A lens held just above a patient's eye hangs on a rod that slides up freely if the eye touches the lens. This part travels with the rod and stops it from turning.

Datum: the rod's axis.

- Rod: 5 mm diameter, vertical, carried by a ball bush in the block above. It must pull out by hand for sterilising. It has a notch for an M3 thumb screw, with its floor 2 mm from the axis on the side away from the guide.
- Guide: a fixed 6 mm pin, parallel, 13 mm away. It is free over 35 mm, between the block above and the pin's head below.
- Travel: 20 mm, stopped at both ends by this part.
- Its weight rests on the eye, so every gram counts.
- Wiped with disinfectant.
- 100 a year.

Weight comes first, because the eye has to lift this part. A small block of 6061 weighs about 10 g; in stainless steel it would be nearly three times that. It is milled, tumbled and clear-anodised against disinfectant.

The height follows from the stops: 35 mm of free guide less 20 mm of travel leaves 15 mm. Its top then meets the block and its underside the guide's head.

The ball bush already guides the rod, so a second close fit would bind. The guide hole has only to stop rotation, so it is a slot 6.1 mm wide and 6.6 mm long, its length pointing at the rod. A round 6.1 mm hole would also hold the 13 mm distance to the rod, with just 0.05 mm of play each way; a guide slightly out of place or out of parallel would jam the slide, and the lens would not yield to the eye. The slot gives 0.3 mm each way. The rod's hole is closer, at 5.03 mm.

An M3 thread enters from the end face 8 mm from the axis, giving the thumb screw 5.5 mm of thread before it reaches the rod. The block is 12 mm thick with 4 mm corner radii, so no sharp upright edge faces the surgeon.

The model, in FreeCAD:

```python
"""Crosshead. Clamps the rod, and keeps it from turning by a free fit on the guide; the ball bush carries it."""

import FreeCAD as App
import Part
from FreeCAD import Vector

UP = Vector(0, 0, 1)
RIGHT = Vector(1, 0, 0)
VIEWER_BLOCK_Z = -60
GUIDE_X, GUIDE_END, VIEWER_YIELD, BALL_BUSH = 13, -95, 20, (5, 10, 29)


def both(size, middle=0):
    return (middle - size, middle + size)


def slab(x, y, z, r):
    """A block, its edges along z rounded. Each size is (from, to), or a width about the middle."""
    (x0, x1), (y0, y1), (z0, z1) = [s if isinstance(s, tuple) else both(s / 2) for s in (x, y, z)]
    centres = [(x1 - r, y1 - r), (x0 + r, y1 - r), (x0 + r, y0 + r), (x1 - r, y0 + r)]
    arcs = [Part.makeCircle(r, Vector(u, v, z0), UP, 90 * i, 90 * (i + 1)) for i, (u, v) in enumerate(centres)]
    edges = []
    for arc, following in zip(arcs, arcs[1:] + arcs[:1]):
        edges += [arc, Part.makeLine(arc.Vertexes[-1].Point, following.Vertexes[0].Point)]
    return Part.Face(Part.Wire(edges)).extrude(Vector(0, 0, z1 - z0))


def hole(d, depth, point, way, lead=0.0):
    """The body of a hole that goes in along way, with a lead-in chamfer."""
    body = Part.makeCylinder(d / 2, depth - lead, point + way * lead, way)
    if lead:
        body = body.fuse(Part.makeCone(d / 2 + lead, d / 2, lead, point, way))
    return body


CROSSHEAD_Z = (GUIDE_END, VIEWER_BLOCK_Z - VIEWER_YIELD)
CLAMP_Z = sum(CROSSHEAD_Z) / 2

crosshead = slab((-8, GUIDE_X + 6), 12, CROSSHEAD_Z, 4)
crosshead = crosshead.cut(hole(BALL_BUSH[0] + 0.03, CROSSHEAD_Z[1] - GUIDE_END, Vector(0, 0, GUIDE_END), UP, 0.3))
crosshead = crosshead.cut(slab(both(3.3, GUIDE_X), 6.1, CROSSHEAD_Z, 3))  # a slot that points at the rod, so that the guide cannot jam the slide
mouth = [
    e for e in crosshead.Edges
    if abs(e.CenterOfMass.z - GUIDE_END) < 0.01 and abs(e.CenterOfMass.x - GUIDE_X) < 4 and abs(e.CenterOfMass.y) < 4
]
crosshead = crosshead.makeChamfer(0.3, mouth)
crosshead = crosshead.cut(hole(3, 8, Vector(-8, 0, CLAMP_Z), RIGHT))

result = crosshead.removeSplitter()
Part.show(result)
```
